The board that shares out a spraying drone's battery current needs a watertight housing. This is its lower half. Datum: the board's centre, in plan.

- The board is 84 (x) x 100 (y) x 1.6 mm, held by M3 screws at 72 x 88 mm that go on into four posts below.
- Six plugs, 16 wide and 8.2 high, lie flat on the board. Four point along x, two at each end at y 24 and -24, and reach 50 mm from the centre. Two point along y, at x 0, and reach 58 mm.
- Two battery terminals, 7.6 mm thick, point along +x at y 8.5 and -8.5.
- Every lead leaves through a rubber seal that is put in after its plug.
- A lid with a foam gasket closes the top. The board's four screws go in through it and hold it down.
- It is lowered through a window that spans x -96 to 60 and y -70 to 70.
- IP56; 300 a year.

At 300 a year a mould for this box wouldn't pay, so it is printed from PA12 powder, which needs no tool and doesn't conduct.

The plugs set the size. Inside it measures 104 x 120 mm, which leaves 2 mm past the end of each plug. With 3 mm walls it is 110 x 126 mm and passes the window. The walls' flat rim is the gasket's seat.

Leads can't be threaded through closed holes with their plugs on. Each therefore has a notch, open at the top and 13 mm deep, that lets the plug in and is then filled by its seal. Six are 17 mm wide; the battery's is 27 mm. Only 2 mm of wall stands between it and its neighbours, the weakest place until the seals are glued in.

Four bosses lift the board 3 mm off the 2 mm floor, clear of the soldered pins. The M3 screws pass through them. Their 3.4 mm holes go right through the floor, and unsealed they would let water in and miss IP56. A 2 mm bead of neutral-cure silicone therefore goes round each screw, both between post and floor and under the head on the lid. The screws are tightened while it is wet, so that it squeezes out and the tray still sits on its posts. Opening the lid breaks the beads under the heads, and they must then be laid afresh.

The part in build123d (millimetres):

```python
"""Power tray. Each plug goes in through a notch, which its seal then fills."""

import math
from build123d import *

ARM_Z = 341  # height of the arm axes
CLEAR = {3: 3.4, 4: 4.5, 5: 5.5, 6: 6.6}
HINGE_H = 50
FLOOR_Z = ARM_Z - HINGE_H / 2
BOARD_T = 1.6
PDB_HOLES = (72, 88)
POST_LIFT = 12
XT_AT = (33, 24)
AUX_Y = 41
STUD_AT = (14, 8.5)
XT_SPOTS = [*((end * XT_AT[0], side * XT_AT[1], 90 - 90 * end) for end in (-1, 1) for side in (-1, 1)), (0, -AUX_Y, -90), (0, AUX_Y, 90)]  # x, y, turn
XT_SIZE = (16, 16, 8.2)
BOX_SIZE = (110, 126)
BOX_R = 6
BOX_WALL = 3
BOX_FLOOR = 2
BOX_BOSS = 3
BOX_H = 17.6
SEAL_H = 13
SEAL_W = 17
BATTERY_SEAL_W = 27
UP = (Align.CENTER, Align.CENTER, Align.MIN)
SIDES = (-1, 1)
BOX_Z = FLOOR_Z + POST_LIFT
PDB_Z = BOX_Z + BOX_FLOOR + BOX_BOSS
XT_Z = PDB_Z + BOARD_T + XT_SIZE[2] / 2  # every lead leaves the power board at this height


def grid(size, x=0):
    return [(x + i * size[0] / 2, j * size[1] / 2) for i in SIDES for j in SIDES]


def box_port(x, y, turn):
    """On the inside of the box's wall, in line with a socket: z points out and y up."""
    at = (x, math.copysign(BOX_SIZE[1] / 2 - BOX_WALL, y)) if turn % 180 else (math.copysign(BOX_SIZE[0] / 2 - BOX_WALL, x), y)
    return Pos(*at, XT_Z - BOX_Z) * Rot(0, 0, turn) * Plane.YZ.location


BOX_PORTS = [box_port(*socket) for socket in (*XT_SPOTS, (STUD_AT[0], 0, 0))]  # rotors, feeds, battery

with BuildPart() as tray:
    with BuildSketch():
        RectangleRounded(*BOX_SIZE, BOX_R)
    extrude(amount=BOX_H)
    with BuildSketch(Plane.XY.offset(BOX_FLOOR)):
        RectangleRounded(BOX_SIZE[0] - 2 * BOX_WALL, BOX_SIZE[1] - 2 * BOX_WALL, BOX_R - BOX_WALL)
    extrude(amount=BOX_H, mode=Mode.SUBTRACT)
    with Locations(*grid(PDB_HOLES)):
        Cylinder(4, BOX_FLOOR + BOX_BOSS, align=UP)
        Cylinder(CLEAR[3] / 2, BOX_H, align=UP, mode=Mode.SUBTRACT)  # silicone seals each screw at its post and under its head
    for port, width in zip(BOX_PORTS, (*[SEAL_W] * len(XT_SPOTS), BATTERY_SEAL_W)):
        with Locations(port * Pos(0, BOX_Z + BOX_H - XT_Z, 0)):
            Box(width, SEAL_H, BOX_WALL, align=(Align.CENTER, Align.MAX, Align.MIN), mode=Mode.SUBTRACT)

result = tray.part
```
